On an upright rail, a trolley carries a measuring head. Heights are from the rail's base, widths from its middle.
- Four grooved rollers, 24 x 11 mm with M8 screws, run at ±17 mm, height 33.5, with 2 mm spacers above them. The pair at +17 sits in bushes 19.95 mm across and 9.5 mm long, bored 0.8 mm off centre and turned from above to set the play.
- A belt clamp at each end slides on two 6 mm pins at ±31 mm and is drawn in by two M4 screws at ±19 mm, all at height 47.
- The trolley's ends come within 30 mm of the rail's ends. There, sensors at +14.5 to +24.5 mm reach 51 mm in from the rail's end, up to height 28.
- The head's plate needs M5 threads at ±31 mm, 76 mm apart lengthwise, and two 5 mm dowels at -4 mm, 124 mm apart lengthwise.
- Load: 45 N down, most of it 130 mm in front of the shafts; belt pull up to 160 N.
- 12 a year.

The load hangs in front of the rail and tips the trolley by about 4.5 N m, so the rollers want length. The plain pair stands 88 mm apart; even alone it would take only 51 N a roller at rest. When the belt pulls its full 160 N, the load's inertia raises the tipping to 16 N m and that force to 182 N, still modest for rollers of this size.

The adjustable pair can't stand as wide. As far out as the plain ones, its screw heads would run into the sensors, so it moves in to 48 mm apart.

I mill the plate in 6061, 140 x 76 x 12.5 mm, with its underside at height 41, where rollers and spacers end. Each bush seat is 20 mm wide from below, with a 17.5 mm hole above it. That leaves a shoulder for the bush and room for a key. An M4 screw from the side locks it.

The clamps' pin holes are 22 mm deep, pressed for grip, and end 7.5 mm short of the plate's M5 threads.

The part in build123d (millimetres):

```python
"""Lift trolley."""

from build123d import *

PITCH = {3: 0.5, 4: 0.7, 5: 0.8, 6: 1, 8: 1.25, 10: 1.5}
TAP_DRILL = {3: 2.5, 4: 3.3, 5: 4.2, 6: 5, 8: 6.8, 10: 8.5}
THREAD_DEPTH = {3: 7, 4: 10, 5: 12, 6: 14}  # of blind holes; machine screws go in with medium thread locker
LEAD_IN = 0.5
DOWEL_D = 5
DOWEL_GRIP = 0.03
STOP_Z = 47
TROLLEY_W, TROLLEY_T, TROLLEY_LOW = 76, 12.5, 41
TROLLEY_TOP = TROLLEY_LOW + TROLLEY_T
LONG_TROLLEY, SHORT_TROLLEY = 420, 140
ROLLER_X = 17
FIXED_INSET, ADJUSTED_INSET = 26, {LONG_TROLLEY: 76, SHORT_TROLLEY: 46}  # rollers, from the trolley's ends: the adjusted ones stop short of the sensors
ECCENTRIC_SEAT = 20
ECCENTRIC_T = 9.5
ECCENTRIC = 0.8
ECCENTRIC_PASS = 17.5
PULL_X = 19
PULL_THREAD = 17  # each clamp draws in 11; a tooth and the belt's stretch at 100 N take at most 12 of the 22
CLAMP_PIN_D = 6
CLAMP_PIN_X = 31
CLAMP_PIN_HOLE = 22
PROBE_PLATE_SCREWS = [(x, y) for x in (-31, 31) for y in (-38, 38)]
PROBE_DOWELS = [(-4, -62), (-4, 62)]
UP, DOWN = (Align.CENTER, Align.CENTER, Align.MIN), (Align.CENTER, Align.CENTER, Align.MAX)
X, Y, Z = Vector(1, 0, 0), Vector(0, 1, 0), Vector(0, 0, 1)


def at(point, axis=Z, x_dir=None):
    """The place whose z runs along axis."""
    return Location(Plane(origin=point, x_dir=x_dir, z_dir=axis))


def lift(points, z):
    return [(x, y, z) for x, y in points]


def holes(mouths, out, d, depth, lead_in=0.0):
    """Holes in the part being built, from mouths on a face that looks along out."""
    with Locations(*[at(p, out) for p in mouths]):
        Cylinder(d / 2, depth, align=DOWN, mode=Mode.SUBTRACT)
        if lead_in:
            Cone(d / 2, d / 2 + lead_in, lead_in, align=DOWN, mode=Mode.SUBTRACT)


def tapped(mouths, out, m, depth=None):
    """Blind tapped holes, drilled three pitches deeper than their thread."""
    depth = depth or THREAD_DEPTH[m]
    holes(mouths, out, TAP_DRILL[m], depth + 3 * PITCH[m])
    holes(mouths, out, m, depth)


def fixed_rollers(length):
    return [(-ROLLER_X, s * (length / 2 - FIXED_INSET)) for s in (-1, 1)]


def adjusted_rollers(length):
    return [(ROLLER_X, s * (length / 2 - ADJUSTED_INSET[length])) for s in (-1, 1)]


def eccentric_seats(length):
    return [(x, y - ECCENTRIC) for x, y in adjusted_rollers(length)]


def eccentric_locks(length):
    return [(TROLLEY_W / 2, y, TROLLEY_LOW + ECCENTRIC_T / 2) for _, y in eccentric_seats(length)]


def pull_holes(y):
    return [(s * PULL_X, y, STOP_Z) for s in (-1, 1)]


def pin_holes(y):
    return [(s * CLAMP_PIN_X, y, STOP_Z) for s in (-1, 1)]


length = SHORT_TROLLEY
screws = PROBE_PLATE_SCREWS
dowels = PROBE_DOWELS

with BuildPart() as trolley:
    with Locations((0, 0, TROLLEY_LOW)):
        Box(TROLLEY_W, length, TROLLEY_T, align=UP)
    holes(lift(fixed_rollers(length), TROLLEY_TOP), Z, 8, TROLLEY_T)
    holes(lift(eccentric_seats(length), TROLLEY_LOW), -Z, ECCENTRIC_SEAT, ECCENTRIC_T, LEAD_IN)
    holes(eccentric_locks(length), X, 4, TROLLEY_W / 2 - ROLLER_X)
    holes(lift(eccentric_seats(length), TROLLEY_TOP), Z, ECCENTRIC_PASS, TROLLEY_T)
    holes(lift(screws, TROLLEY_TOP), Z, 5, TROLLEY_T)
    holes(lift(dowels, TROLLEY_TOP), Z, DOWEL_D - DOWEL_GRIP, TROLLEY_T)
    for side in (-1, 1):
        tapped(pull_holes(side * length / 2), Y * side, 4, PULL_THREAD)
        holes(pin_holes(side * length / 2), Y * side, CLAMP_PIN_D - DOWEL_GRIP, CLAMP_PIN_HOLE)

result = trolley.part
```
